- The front wall, with part of the top and bottom, of a case round a mower's side belt.
- Datum: the lower pulley's axis, and the machine's side plate.
- Belt: runs to a radius of 81.5 mm round this axis and round a second one 260 mm behind and 333 mm above.
- Face plate of the case: its inner side is 97.5 mm from the side plate. This part is fixed to it and ends 7 mm from the side plate.
- Rear wall: joins at two points, 332.5 mm behind and 407 mm above, and 15 mm behind and 106 mm below.
- Tensioner spring: 22 mm thick, its axis 12 mm from the side plate. It passes out forward at 18 degrees upward, 18 mm ahead of the datum and 146 mm above it.
- Load: a broken belt of 0.62 kg at 23.3 m/s, 170 J.
- Grass, rain, branches.
- 300 a year.

A band that follows the belt at a distance is the smallest case, and a press brake can make it if the curve becomes straight runs. Six runs with five folds lead from one joint round the front to the other. The closest stands 97 mm ahead of the lower axis, which leaves 14 mm inside for a belt that flaps.

The sheet is 1.5 mm DC01, which folds to a 2 mm inside radius and welds cleanly along the face plate's edge. The band is 90.5 mm wide, from the face plate to 7 mm off the side plate.

The spring has to cross this band near its free edge. A notch 19 mm deep and 30 mm wide lets it through with about 3 mm to spare, and because it is open at the edge, the case can be pulled off without unhooking the spring.

Whether the welded case holds a broken belt's 170 J is to be tested.

The part in CadQuery (millimetres):

```python
"""Case front. x runs from the face plate's inner side toward the side plate, which lies at x = 97.5; y points to the rear, z up. The lower pulley's axis lies at y = -505, z = 170."""

import cadquery as cq

CASE_OUT, CASE_IN, CASE_FACE_T, GUARD_T = -615, -522, 2.5, 1.5
CASE = [(-172.5, 577), (-215, 614), (-312, 614), (-602, 205), (-602, 130), (-545, 70), (-490, 64), (-435, 58), (-330, 100), (-205, 235), (-112, 470), (-130, 540)]
CASE_NOTCH = (19, 30)
CASE_NOTCH_Z = 316
BEND_R = 2
WIDTH = CASE_IN - CASE_OUT - CASE_FACE_T


def left_of(points, t):
    """The corners of the line that runs at distance t to the left of the points."""
    p = [cq.Vector(*q) for q in points]
    ways = [(b - a).normalized() for a, b in zip(p, p[1:])]
    lefts = [cq.Vector(-w.y, w.x) for w in ways]
    far = []
    for k, q in enumerate(p):
        a, b = lefts[max(k - 1, 0)], lefts[min(k, len(ways) - 1)]
        other = q + (a + b) * (t / (1 + a.dot(b)))
        far.append((other.x, other.y))
    return far


def y_at(a, b, z):
    """Where the line from a to b reaches that height."""
    return a[0] + (b[0] - a[0]) * (z - a[1]) / (b[1] - a[1])


outside = CASE[:7]
inside = left_of(outside, GUARD_T)
part = cq.Workplane("YZ").polyline(outside + inside[::-1]).close().extrude(WIDTH)

# the bends
for corners, radius in ((outside, BEND_R + GUARD_T), (inside, BEND_R)):
    for y, z in corners[1:-1]:
        part = part.edges("|X").edges(cq.selectors.NearestToPointSelector((WIDTH / 2, y, z))).fillet(radius)

# the tensioner's spring passes
edge = (WIDTH, y_at(*CASE[2:4], CASE_NOTCH_Z), CASE_NOTCH_Z)
down = cq.Vector(0, *CASE[3]) - cq.Vector(0, *CASE[2])
notch = cq.Workplane(cq.Plane(edge, (1, 0, 0), cq.Vector(1, 0, 0).cross(down))).box(2 * CASE_NOTCH[0], CASE_NOTCH[1], 10)

result = part.cut(notch)
```
